- Encloses the brake, encoder and wiring at the back of a motor, to IP54.
- Datum: its front end and the motor's axis; depths run rearward.
- Front: sits on a 1 mm gasket squeezed to 0.8 mm, on a bell 85.85 mm square with corners relieved to 28.6 mm for mounting bolts. A pad on the bell, 78.94 mm across, stands 2 mm above the gasket face and centres the housing.
- The bell has four M4 threads on an 83.6 mm circle, 31 degrees counterclockwise from the upright centre plane, seen from the rear, and every 90 degrees.
- Contents reach 37 mm sideways from the axis, 38 mm on the diagonals, and 45 mm deep.
- Rear: a removable flat cover, 1.9 mm thick, with M4 screws and seals whose heads stand 3.6 mm above it. The housing may be up to 57 mm long, and nothing may stand out behind it. The housing must stay on when the cover comes off.
- Top: a round plug with an M10 x 0.75 thread, 35.7 mm deep.
- 5,000 a year.

The walls and all eight screw ways run straight from end to end, so the part is cut from a 6063 extrusion and needs no casting die or draft. The wall is 4 mm, enough thread for the round plug. The screw ports open toward the middle, so the extrusion die needs one core and no thin pins.

Two ports lie beside each relieved corner, one for the bell's screw and one for the cover's. With screws of its own, the housing stays on when the cover is off. Their heads bear 4 mm below the cover, which leaves 1.4 mm above them.

The front is bored to 79 mm, 1.2 mm deep. Its floor lands on the pad: 2 - 1.2 = 0.8 mm, which is the gasket's squeezed height.

At the rear, the cover lies 5.5 mm deep behind a 1.2 mm rim. Cover, seals and heads add up to 1.9 + 3.6 = 5.5 mm, so they end flush. A rebate 1 mm deep round the edge takes the cover's gasket.

The part in CadQuery (millimetres):

```python
"""Rear housing."""

import math
import cadquery as cq

SIDE, DEPTH = 85.85, 125.6
RELIEF, RELIEF_R, EDGE_R = 28.6, 6.5, 4  # the corners are relieved for the mounting bolts
FRONT_L, REAR_L = 16.5, 26  # lengths of the two bells
LEAD_IN = 0.3
CAST_R = 1
PAD_H = 2
M4_CLEAR = 4.5
M4_CORE = 3.3
SHEET_T, STATOR_SHEETS = 0.5, 62
STACK_L = STATOR_SHEETS * SHEET_T
REAR_AT = FRONT_L + STACK_L
GASKET_GAP = 0.8
HOUSING_AT = REAR_AT + REAR_L + GASKET_GAP
HOUSING_L = DEPTH - HOUSING_AT
HOUSING_WALL, HOUSING_ROOM_R = 4, 1
HOUSING_SCREW_R, HOUSING_SCREW_ANGLE, HOUSING_PORT_R, HEAD_SINK_D, HEAD_SUNK = 41.8, 31, 5, 7.5, 4  # its own four screws lie under the cover
REGISTER_D, REGISTER_L = 79, PAD_H - GASKET_GAP  # its floor seats on the pad and limits the gasket's squeeze
COVER_RIM = 1.2
COVER_SUNK = 5.5
REBATE_W = 3.175
REBATE_DEPTH = 1
COVER_SCREW_R, COVER_SCREW_ANGLE, COVER_PORT_R, COVER_THREAD = 40.5, 59.5, 4.5, 11
M12_AT = 110
M12_TAIL_D = 10


def polar(radius, angle):
    return radius * math.cos(math.radians(angle)), radius * math.sin(math.radians(angle))


def four(radius, angle):
    return [polar(radius, angle + 90 * k) for k in range(4)]


def turned(point, angle):
    (x, y), (c, s) = point, polar(1, angle)
    return x * c - y * s, x * s + y * c


HOUSING_SCREWS = four(HOUSING_SCREW_R, HOUSING_SCREW_ANGLE)
COVER_SCREWS = four(COVER_SCREW_R, COVER_SCREW_ANGLE)


def relieved(inset=0.0, edge_r=None):
    """The body's section, a square with relieved corners, set in by inset."""
    side, relief = SIDE - 2 * inset, 2 * (RELIEF - inset)

    def outer(v):
        return max(abs(v.X), abs(v.Y)) > side / 2 - 0.01

    return (
        cq.Sketch()
        .rect(side, relief)
        .rect(relief, side)
        .clean()
        .vertices()
        .filter(lambda v: not outer(v))
        .fillet(RELIEF_R + inset)
        .reset()
        .vertices()
        .filter(outer)
        .fillet(edge_r or EDGE_R - inset)
        .reset()
    )


def room(wall, corner_r, bosses, boss_r):
    """The room inside a wall of the body's section, with a screw boss blended into every second corner."""
    x, y = bosses[0]
    corners = [turned((x + boss_r, y + boss_r), angle) for angle in range(0, 360, 90)]
    return (
        relieved(wall, corner_r)
        .push(bosses)
        .circle(boss_r, mode="s")
        .reset()
        .push(corners)
        .rect(2 * boss_r, 2 * boss_r, mode="s")
        .reset()
        .clean()
        .vertices()
        .filter(lambda v: any(abs(math.dist((v.X, v.Y), b) - boss_r) < 1e-4 for b in bosses))
        .fillet(2 * CAST_R)
        .reset()
    )


def prism(sketch, z, height):
    """A sketch extruded upward from z."""
    return cq.Workplane("XY", origin=(0, 0, z)).placeSketch(sketch).extrude(height)


def housing_profile():
    """The extruded section. Its corners hold in turn a port for the housing's screws and one for the cover's, each open toward the axis over 60 degrees."""
    inside = prism(room(HOUSING_WALL, HOUSING_ROOM_R, HOUSING_SCREWS, HOUSING_PORT_R), 0, HOUSING_L).intersect(
        prism(room(HOUSING_WALL, HOUSING_ROOM_R, COVER_SCREWS, COVER_PORT_R), 0, HOUSING_L)
    )
    profile = prism(relieved(), 0, HOUSING_L).cut(inside)
    slot_l = HOUSING_PORT_R + 1
    for radius, angle, d in ((HOUSING_SCREW_R, HOUSING_SCREW_ANGLE, M4_CLEAR), (COVER_SCREW_R, COVER_SCREW_ANGLE, M4_CORE)):
        holes = cq.Workplane("XY").polarArray(radius, angle, 360, 4).circle(d / 2).extrude(HOUSING_L)
        slots = cq.Workplane("XY").polarArray(radius - slot_l / 2, angle, 360, 4).rect(slot_l, d / 2).extrude(HOUSING_L)
        profile = profile.cut(holes).cut(slots)
    return profile


COVER_FLOOR = HOUSING_L - COVER_SUNK

register = (
    cq.Workplane("XZ")
    .polyline([(0, 0), (REGISTER_D / 2 + LEAD_IN, 0), (REGISTER_D / 2, LEAD_IN), (REGISTER_D / 2, REGISTER_L), (0, REGISTER_L)])
    .close()
    .revolve(360, (0, 0, 0), (0, 1, 0))
)
rebate = prism(relieved(COVER_RIM), COVER_FLOOR - REBATE_DEPTH, REBATE_DEPTH).cut(
    prism(relieved(COVER_RIM + REBATE_W, 0.1), COVER_FLOOR - REBATE_DEPTH, REBATE_DEPTH)
)

housing = (
    housing_profile()
    .cut(register)
    .cut(prism(relieved(COVER_RIM), COVER_FLOOR, COVER_SUNK))
    .cut(rebate)
)
for points, d, depth in ((HOUSING_SCREWS, HEAD_SINK_D, HEAD_SUNK), (COVER_SCREWS, 4, COVER_THREAD)):
    housing = housing.cut(
        cq.Workplane("XY", origin=(0, 0, COVER_FLOOR)).pushPoints(points).circle(d / 2).extrude(-depth)
    )
housing = housing.cut(
    cq.Workplane("XZ", origin=(0, SIDE / 2, M12_AT - HOUSING_AT)).circle(M12_TAIL_D / 2).extrude(HOUSING_WALL + 1)
)

result = housing
```
